An input gear's slit hub, 27.96 mm across and 19 mm long up to its shoulder, has to be closed without play on a keyed 19 mm motor shaft that gives 12 Nm at peak and turns at 3,000 rpm. The hub runs in a dry, closed housing with a 60 mm bore, and the only access is a 14.5 mm side port, square to the shaft, 19.5 mm off its axis and 8 mm from the shoulder. Each positioner has two such drives, so 120 a year are needed.

One screw must do the work, because the port admits only one key. The collar is 16 mm wide, so against the hub's shoulder its middle lies 8 mm away, in line with the port. The M6 screw crosses the slit 19.5 mm from the axis, clear of the 28 mm bore.

The outside is 56 mm, which leaves 2 mm all round in the housing. A 2 mm slit on one side lets the ring close. The screw's head sits on a flat seat 8 mm from the slit's middle, in a pocket that is open outward so the head stays within the ring. Beyond the slit there are 14 mm of thread.

C45 is turned and parted off, then tapped and slit, and blackened. The shaft's key carries the torque if the grip slips.

The model, in build123d:

```python
"""Clamp collar."""

from math import hypot
from build123d import *

LEAD_IN = 0.5                   # chamfer at bores and spigots
CLEARANCE = {3: 3.4, 5: 5.5, 6: 6.6, 8: 9.0, 10: 11.0}
COUNTERBORE = {6: 11.0, 8: 14.0, 10: 18.5}             # the M10's takes a washer
PORT_Y = 19.5
HUB_D = 28
COLLAR_D, COLLAR_W, COLLAR_SLIT, COLLAR_SEAT_X, COLLAR_THREAD = 56, 16, 2, 8, 15
DOWNWARD = (Align.CENTER, Align.CENTER, Align.MAX)


def chamfered(corners):
    """A closed section from corners (r, z) or (r, z, chamfer)."""
    points = []
    for k, (r, z, *size) in enumerate(corners):
        if not size:
            points.append((r, z))
            continue
        for other in (corners[k - 1], corners[(k + 1) % len(corners)]):
            run = hypot(other[0] - r, other[1] - z)
            points.append((r + (other[0] - r) * size[0] / run, z + (other[1] - z) * size[0] / run))
    return points


def half_section(corners):
    """The section of a round piece, ready to revolve about z."""
    with BuildSketch(Plane.XZ) as sketch:
        Polygon(*chamfered(corners), align=None)
    return sketch.sketch


def bore(d, depth):
    """Cuts a round hole of that depth at each current location."""
    Cylinder(d / 2, depth, align=DOWNWARD, mode=Mode.SUBTRACT)


def facing(origin, normal, x_dir=(1, 0, 0)):
    return Location(Plane(origin=origin, x_dir=x_dir, z_dir=normal))


COLLAR_SECTION = [(COLLAR_D / 2, 0, LEAD_IN), (COLLAR_D / 2, COLLAR_W, LEAD_IN), (HUB_D / 2, COLLAR_W, LEAD_IN), (HUB_D / 2, 0, LEAD_IN)]

with BuildPart() as collar:
    revolve(half_section(COLLAR_SECTION), Axis.Z)
    Box(COLLAR_SLIT, COLLAR_D, COLLAR_W, align=(Align.CENTER, Align.MIN, Align.MIN), mode=Mode.SUBTRACT)
    with BuildSketch(Plane.YZ.offset(COLLAR_SEAT_X)):       # seat of the screw's head, open outward
        SlotCenterPoint((COLLAR_D / 2, COLLAR_W / 2), (PORT_Y, COLLAR_W / 2), COUNTERBORE[6])
    extrude(amount=COLLAR_D / 2, mode=Mode.SUBTRACT)
    with Locations(facing((COLLAR_SEAT_X, PORT_Y, COLLAR_W / 2), (1, 0, 0), (0, 1, 0))):
        bore(CLEARANCE[6], COLLAR_SEAT_X)
        bore(6, COLLAR_SEAT_X + COLLAR_THREAD)
        with Locations((0, 0, -COLLAR_SEAT_X - COLLAR_THREAD)):
            bore(CLEARANCE[6], COLLAR_D / 2)

result = collar.part
```
